Design the cradle that carries a sealed equipment tube inside a flooded model hull; two are used per boat, 40 a year. Tube and hull share one axis. The tube is 100 mm outside and the hull's inner skin has a radius of 70.9 mm. A keelson 24 mm wide runs along the bottom, its top 66.5 mm below the axis. A hook-and-loop strap, 13 x 1.2 mm, must pass round the tube and through the cradle, and be undone by hand. Ashore the pair carries about 18 N; under water the tube lifts with about 12 N instead. Pool water must drain past, and the cradle is bonded to the hull.

The load reverses: 9 N down on each cradle ashore, 6 N up afloat. The strap takes the lift, so the cradle must hold the strap as well as the tube.

It is an 84 degree segment, 20 mm long, filling the space between tube and hull. A curved slot 14 mm wide and 2.5 mm high runs through it for the strap, with 3.5 mm of material left above, under the tube. The strap so pulls tube and cradle together.

Two curved windows let water through and save material, leaving 2.5 mm next to the hull for bonding. The foot is notched 24.6 mm wide to straddle the keelson, which also centres it during gluing.

ASA is printed with the part lying on one cheek. The whole profile then lies in the layers, and neither slot nor windows need support.

The part in CadQuery (millimetres):

```python
"""Saddle."""

import cadquery as cq

RADIUS = 72.5
WALL = 1.6
INSIDE = RADIUS - WALL
PLAY = 0.3
KEELSON_W, KEELSON_Z = 24, 6 - RADIUS
TUBE_D = 100
SADDLE_L = 20
SADDLE_ARC = 84
STRAP_R = 53.5


def hoop(points, middle, arc):
    """A section (station, radius) swept round the float's axis; 90 is the deck, 270 the keel."""
    return (
        cq.Workplane("XY")
        .polyline(points)
        .close()
        .revolve(arc, (0, 0, 0), (1, 0, 0))
        .rotate((0, 0, 0), (1, 0, 0), middle - arc / 2)
    )


def rectangle(a0, a1, b0, b1):
    return [(a0, b0), (a1, b0), (a1, b1), (a0, b1)]


saddle = hoop(rectangle(0, SADDLE_L, TUBE_D / 2, INSIDE), 270, SADDLE_ARC)
saddle = saddle.cut(hoop(rectangle(3, SADDLE_L - 3, STRAP_R, STRAP_R + 2.5), 270, SADDLE_ARC + 2))
for side in (-1, 1):
    saddle = saddle.cut(hoop(rectangle(0, SADDLE_L, STRAP_R + 5, INSIDE - 2.5), 270 + side * 26, 26))
saddle = saddle.cut(
    cq.Workplane("XY")
    .box(SADDLE_L, KEELSON_W + 2 * PLAY, 10, centered=(False, True, False))
    .translate((0, 0, KEELSON_Z + PLAY - 10))
)

result = saddle
```
